This is the corner leg of a low bench-top robot. Two rails, each 30 × 30 mm, meet it at a right angle; their ends butt against it, and their tops, level with its own, are 218 mm above the bench. Corner brackets under the rails hold the joint, with M5 nuts for 8 mm slots on the centreline of each rail.

The deck above has corners of 30 mm radius, and the leg shouldn't stick out past them. Below comes a levelling foot with an M8 × 30 stud. Its hexagon ends 12 mm above the bench, and it needs a lock nut and washer (8.4 mm together) and some height to adjust.

If the bench is uneven, two legs may carry everything: 250 N each. Sliding the loaded machine adds 50 N sideways at the foot. The floor of the bench gets wet. Make 80 a year.

A square 30 mm leg would stand 12.4 mm proud of the deck's rounded corner (30 × (√2 − 1)). A quarter-round profile of 30 mm radius follows it, and still gives each rail a full flat to butt against. Each flat has the 8 mm slot that the brackets need.

I saw it from 6063-T6 extrusion, 191 mm long, so it starts 27 mm above the bench. That leaves 15 mm over the foot's hexagon: 8.4 mm for nut and washer, and 6.6 mm to lower the table.

The profile's 6.8 mm core is already the tapping size for M8, so the foot needs no extra piece. The thread is 24 mm deep. The stud enters 15 mm as drawn and 21.6 mm at the lowest setting. Tumbling breaks the cut edges and anodising guards against the wet.

The model, in OpenSCAD:

```openscad
// Leg. z = 0 is its lower end, 27 mm above the bench.

$fn = 96;

DECK_Z = 236;
DECK_T = 12;
STRIP_T = 6;
BAR = 30;  // 30 series profile, slot 8
FRAME_Z = DECK_Z - DECK_T - STRIP_T;
LEG_Z = 27;

// slot 8
mouth = 8.2;
lip = 2.2;
room = 16.5;
side = 5;
floor_w = 8.5;
depth = 9;

CORE_D = 6.8;
DIE_R = 0.4;
eps = 0.01;

// A T-slot in the +x face of a square of that size.
module slot(size) {
    face = size / 2;

    translate([face - lip - 1, -mouth / 2])
        square([lip + 2, mouth]);

    hull() {
        for (s = [-1, 1])
            translate([face - lip - DIE_R, s * (room / 2 - DIE_R)])
                circle(DIE_R);
        polygon([
            [face - side, room / 2],
            [face - depth, floor_w / 2],
            [face - depth, -floor_w / 2],
            [face - side, -room / 2]
        ]);
    }
}

// Rounds the sharp outer corners of an extruded section, as its die has them.
module ease() {
    offset(r = DIE_R) offset(delta = -DIE_R) children();
}

// Quarter round, with a slot in each flat.
module leg_section() {
    middle = [BAR / 2, BAR / 2];

    difference() {
        ease()
            difference() {
                intersection() {
                    circle(BAR, $fn = 360);
                    square(BAR);
                }
                for (angle = [180, 270])
                    translate(middle) rotate(angle) slot(BAR);
            }
        translate(middle) circle(d = CORE_D);
    }
}

difference() {
    linear_extrude(FRAME_Z - LEG_Z) leg_section();
    translate([BAR / 2, BAR / 2, -eps]) cylinder(d = 8, h = 24 + eps);
}
```
